The back sheet closes a doll wardrobe and limits how far its carcass can lean out of square. It sits in grooves 3.6 mm wide and 4 mm deep in all four neighbours. The bottoms of the upright grooves are 350 mm apart, and those of the lower and upper grooves 432 mm apart. It slides down from above before the top board goes on, and the top must then drop over it without force. Drawers stop against its front face when a child pushes them shut. The wardrobe is used indoors; the yearly need is 10,000.

Thin plywood does this cheaply: a plain rectangle, 349 x 431 x 3 mm, sawn and varnished, with no holes or shaped edges.

The size leaves 0.5 mm at each edge, so that saw tolerance never holds the carcass joints open. Even pushed fully to one side, the sheet still sits 3 mm deep in the opposite groove. In thickness there is 0.6 mm of play before varnish, enough to slide it down by hand.

The sheet is not glued. That saves a step, but the play means that it backs up the carcass joints and does not replace them.

The model, in CadQuery:

```python
"""Back."""

import cadquery as cq

WIDTH = 360
BOARD = 9
SIDE_H = 477
PLINTH_H = 44
INNER = WIDTH - 2 * BOARD
BOTTOM_TOP = PLINTH_H + BOARD
SHEET = 3
GROOVE_DEEP = 4
SHEET_PLAY = 0.5  # at each edge in a groove
BACK_Z = BOTTOM_TOP - GROOVE_DEEP + SHEET_PLAY
BACK_W = INNER + 2 * (GROOVE_DEEP - SHEET_PLAY)
BACK_H = SIDE_H + GROOVE_DEEP - SHEET_PLAY - BACK_Z

back = cq.Workplane("XY").box(BACK_W, BACK_H, SHEET, centered=(True, True, False))

result = back
```
